- Surrounds the core of a water cannon's joint, turns against it and holds its worm drive. One design for pan and tilt, 200 a year.
- Datum: the core flange's lower face; heights along the joint's axis, mm. That flange ends at 12.
- Bearings 110 outside, at 17 to 30 and 56 to 69; wiper 102 outside below them; worm wheel 108.3 across between them.
- Seal ring, 110, above. It leaks, if ever, at 72.5, and that water must get out.
- Pipe flange at 84: 138 across, eight M6 on a 123 circle, one of them 33.75° anticlockwise from the worm's side seen from above. Two are studs, screwed in 15.
- Worm: axis 66.2 from the joint's, at 43; 32 across; bearings 35 outside, outer faces 56 each way. A cap and a gear motor close the ends, each with a 2 mm spigot and M5 screws on a 36 square.
- Pan stops: 10 mm screw heads, 80 from the axis, 142° each way from the worm's side, heights 12 to 18. They must stop it at 90°.
- Tilt stop: an M8 screw in the housing's lower face, 67.5 from the axis, 2.5° clockwise from the worm's side seen from above. Its 13 mm head, at heights 5 to 13, meets two pins in the core flange's rim. Pan doesn't use it.
- Loads: 5 kN of thrust, 14 kN on each bearing.

Nearly every face carries a bearing, seal or flange, so a casting would be machined all over anyway. I mill it from a block of 6061-T6.

The body is 138 across, like the pipe flange, and runs from 13 to 84. One 110 bore from above takes bearings, wheel and seal ring in turn. Below 17 it closes to 102 for the wiper. That lip lifts the lower bearing against the water's thrust: 5,000 / (π × 110 × 4) = 3.6 MPa of shear.

A box on one side holds the worm in a straight 35 bore, wide enough for the 32 worm to pass. Its ends lie at 58, so that the 2 mm spigots of cap and motor just reach the bearings. The same 58 sets the pan stops: at 90° a screw head's centre is 80 × sin 52° = 63 from the middle, less its radius of 5.

A 3 mm weep hole at 72.5 lets a leak out, and a drilled way from the top brings grease to the worm. Two flat pads with M5 threads take cable fittings. The tilt stop's M8 hole opens into the worm's bore, 12.5 up, so its screw goes in 12 at most, and on pan a set screw plugs the hole.

The part in build123d (millimetres):

```python
"""Swivel housing."""

from math import cos, hypot, radians, sin, tan
from build123d import *

UP, DOWN, FORE, AFT, LEFT, RIGHT = (0, 0, 1), (0, 0, -1), (1, 0, 0), (-1, 0, 0), (0, 1, 0), (0, -1, 0)
SIDES = (-1, 1)
CENTRE = [(0, 0)]
PITCH = {3: 0.5, 4: 0.7, 5: 0.8, 6: 1, 8: 1.25, 10: 1.5, 12: 1.75, 16: 2}
DRILL_POINT = 118
TILT_STOP = (67.5, -2.5)
SWIVEL_D, SWIVEL_FROM, SWIVEL_L, SWIVEL_SCREWS = 138, 13, 84, (8, 123, 33.75)
SWIVEL_BEARING = (85, 110, 13)
SWIVEL_BEARINGS_AT = (17, 56)
SWIVEL_WIPER = (90, 102, 4)
WEEP_D = 3
WEEP_AT = 72.5
GREASE_X = 78
STUD = (6, 35, 15)
SWIVEL_PAD = 71
PAD_SCREWS = [(-12, 0), (12, 0)]
SWIVEL_LIP = SWIVEL_WIPER[1]
WORM_X = 66.2
WORM_Z = 43
WORM_BOX = 48
WORM_FACE = 58
WORM_SCREWS = (36, 36)
WORM_BEARING = (15, 35, 11)
LEAD_IN = 0.8


def place(x=0, y=0, z=0, way=UP, along=None):
    """A place whose z axis points that way."""
    return Location(Plane((x, y, z), x_dir=along or (LEFT if way[0] else FORE), z_dir=way))


def polar(radius, angle, about=(0, 0)):
    return (about[0] + radius * cos(radians(angle)), about[1] + radius * sin(radians(angle)))


def ring(count, diameter, start=0):
    return [polar(diameter / 2, start + 360 * k / count) for k in range(count)]


def corners(length, width, x=0, y=0):
    return [(x + i * length / 2, y + j * width / 2) for i in SIDES for j in SIDES]


def level(z):
    return Plane.XY.offset(z)


def outline(points, plane=Plane.XY):
    """Sketch of a polygon; a third number rounds that corner."""
    with BuildSketch(plane) as sketch:
        Polygon(*[p[:2] for p in points], align=None)
        for x, y, radius in (p for p in points if len(p) > 2):
            fillet(sketch.vertices().sort_by_distance((x, y, 0))[0], radius)
    return sketch.sketch


def boss(diameter, start, end, spots=CENTRE, face=Plane.XY, mode=Mode.ADD):
    """Feature: round bosses, between two heights over a face."""
    with Locations(face), Locations(*[(x, y, (start + end) / 2) for x, y in spots]):
        Cylinder(diameter / 2, abs(end - start), mode=mode)


def drill(diameter, depth, spots, face):
    """Feature: holes into a face."""
    boss(diameter, -depth, 0, spots, face, Mode.SUBTRACT)


def tap(size, depth, spots, face, run_out=3):
    """Feature: blind tapped holes into a face, drilled some pitches deeper."""
    core, bottom = round(size - PITCH[size], 1) / 2, depth + run_out * PITCH[size]
    drill(size, depth, spots, face)
    drill(2 * core, bottom, spots, face)
    with Locations(face), Locations(*[(x, y, -bottom) for x, y in spots]):
        Cone(0, core, core / tan(radians(DRILL_POINT / 2)), align=(Align.CENTER, Align.CENTER, Align.MAX), mode=Mode.SUBTRACT)


def lead_in(diameter, face):
    """Feature: the chamfer at a bore's mouth."""
    with Locations(face):
        Cone(diameter / 2 - LEAD_IN, diameter / 2 + LEAD_IN, 2 * LEAD_IN, align=(Align.CENTER, Align.CENTER, Align.MAX), mode=Mode.SUBTRACT)


FLIP = Rot(180, 0, 0)
WORM_AT = place(WORM_X, 0, WORM_Z, RIGHT)
SWIVEL_PADS = [place(0, SWIVEL_PAD, WORM_Z, LEFT), place(-SWIVEL_PAD, 0, WORM_Z, AFT, UP)]
TILT_STOP_AT, WEEP = place(*polar(*TILT_STOP), SWIVEL_FROM, DOWN), place(-SWIVEL_PAD, 0, WEEP_AT, AFT)

with BuildPart() as housing:
    with BuildSketch(level(SWIVEL_FROM)) as plan:
        Circle(SWIVEL_D / 2)
        add(outline([(20, -WORM_FACE), (WORM_X + WORM_BOX / 2, -WORM_FACE), (WORM_X + WORM_BOX / 2, WORM_FACE), (20, WORM_FACE)]))
        with PolarLocations(0, 2, 90, 180):
            add(outline([(50, -34), (SWIVEL_PAD, -19), (SWIVEL_PAD, 19), (50, 34)]))
        fillet([v for v in plan.vertices() if abs(hypot(v.X, v.Y) - SWIVEL_D / 2) < 0.01], 11)
    extrude(amount=SWIVEL_L - SWIVEL_FROM)
    boss(SWIVEL_LIP, SWIVEL_FROM, SWIVEL_L, mode=Mode.SUBTRACT)
    boss(SWIVEL_BEARING[1], SWIVEL_BEARINGS_AT[0], SWIVEL_L, mode=Mode.SUBTRACT)
    boss(WORM_BEARING[1], -WORM_FACE, WORM_FACE, face=WORM_AT, mode=Mode.SUBTRACT)
    lead_in(SWIVEL_BEARING[1], level(SWIVEL_L))
    tap(6, STUD[2] + 2, ring(*SWIVEL_SCREWS), level(SWIVEL_L))
    drill(6, 8, [(GREASE_X, 0)], level(SWIVEL_L))
    drill(5, SWIVEL_L - WORM_Z, [(GREASE_X, 0)], level(SWIVEL_L))
    drill(8, WORM_Z - SWIVEL_FROM, CENTRE, TILT_STOP_AT)
    drill(WEEP_D, 20, CENTRE, WEEP)
    for end in (WORM_AT, WORM_AT * FLIP):
        lead_in(WORM_BEARING[1], end * Pos(0, 0, WORM_FACE))
        tap(5, 13, corners(*WORM_SCREWS), end * Pos(0, 0, WORM_FACE))
    for pad in SWIVEL_PADS:
        tap(5, 10, PAD_SCREWS, pad)

result = housing.part
```
